The radio receiver of a small quadcopter has a T antenna, which must lie crosswise behind the tail, clear of the metal frame. Its rod is 1.6 mm across and 50 mm long, with a thicker middle out to 3.5 mm each side and thicker tips from 17.5 mm outwards. Taking the craft's centre at the top face of its propeller guard as origin, x aft, a round standoff 3.5 mm across rises at x = 46.8 from the guard to the frame 10 mm above, and the guard's rear bridge, its top at z = 0, ends at x = 59.1, and at 59.5 on two bosses at y = ±9.75; the antenna can take 30 N from behind on one side, the guard is later changed by lowering it, and 1,500 holders are used a year.

Nothing here needs a screw if the material grips, so this is a TPU moulding. A collar with a 3.3 mm bore is pressed on the 3.5 mm standoff; a countersink helps it start.

Two arms, 2.6 mm wide and 3.6 mm high, spread from the collar and lie on the rear bridge, which keeps them from sagging. Behind the bridge each turns down into a leg with an eye at y = ±9.4, on the plain part of the rod between its thick middle and tips. The eyes have 1.4 mm bores and a 1 mm slot below, so the 1.6 mm rod snaps in from underneath.

The legs' front faces stand 0.1 mm behind the bridge's bosses. The guard can drop away past them, yet a push from behind brings them to bear on it instead of bending the arms further. How they take 30 N is still to be tested.

CAD program (build123d, mm):

```python
"""Rear holder. Its z = 0 lies 20.5 below the guard's top face, from which the brief counts."""

from functools import cache
from build123d import *

TAIL_X = 46.8
TAIL = (TAIL_X, 0)
RING_Z = 12.5
RING_H = 8
GUARD_TOP = RING_Z + RING_H
STANDOFF_D = 3.5
FORK_TOP, FORK_ARM_W, FORK_KNEE, FORK_COLLAR_D = 24.1, 2.6, (63, 9.4), 6.4
FORK_GRIP, FORK_HEEL = 0.2, (59.6, 18.4)  # collar and eyes are so much tighter than standoff and antenna; a heel on each leg bears on the rear bridge
DIPOLE_X = 66.4
DIPOLE_Z = 16.8
DIPOLE_D = 1.6
DIPOLE_EYE_D = 4


@cache
def make_rear_holder():
    knee_x, knee_y = FORK_KNEE
    with BuildPart() as fork:
        # Collar on the tail standoff, and two arms that lie on the rear bridge
        with BuildSketch(Plane.XY.offset(GUARD_TOP)):
            with Locations(TAIL):
                Circle(FORK_COLLAR_D / 2)
            for side in (1, -1):
                SlotArc(Edge.make_line((TAIL_X, side * 1.6), (knee_x - 1.6, side * knee_y)), FORK_ARM_W)
        extrude(amount=FORK_TOP - GUARD_TOP)
        # Legs down behind the bridge, each with an eye for the antenna
        for side in (1, -1):
            with BuildSketch(Plane.XZ.offset(side * knee_y)):
                Polygon((FORK_HEEL[0], FORK_TOP), FORK_HEEL, (FORK_HEEL[0] + 1.6, FORK_HEEL[1]), (DIPOLE_X - 1.6, DIPOLE_Z - 1.2), (DIPOLE_X + 1.6, DIPOLE_Z + 1.2), (knee_x, FORK_TOP), align=None)
                with Locations((DIPOLE_X, DIPOLE_Z)):
                    Circle(DIPOLE_EYE_D / 2)
                    Circle((DIPOLE_D - FORK_GRIP) / 2, mode=Mode.SUBTRACT)
                    Rectangle(DIPOLE_EYE_D, DIPOLE_D - 0.6, rotation=-90, align=(Align.MIN, Align.CENTER), mode=Mode.SUBTRACT)
            extrude(amount=FORK_ARM_W / 2, both=True)
        with Locations((*TAIL, FORK_TOP)):
            CounterSinkHole((STANDOFF_D - FORK_GRIP) / 2, STANDOFF_D / 2 + FORK_GRIP)
    return fork.part


result = make_rear_holder()
```
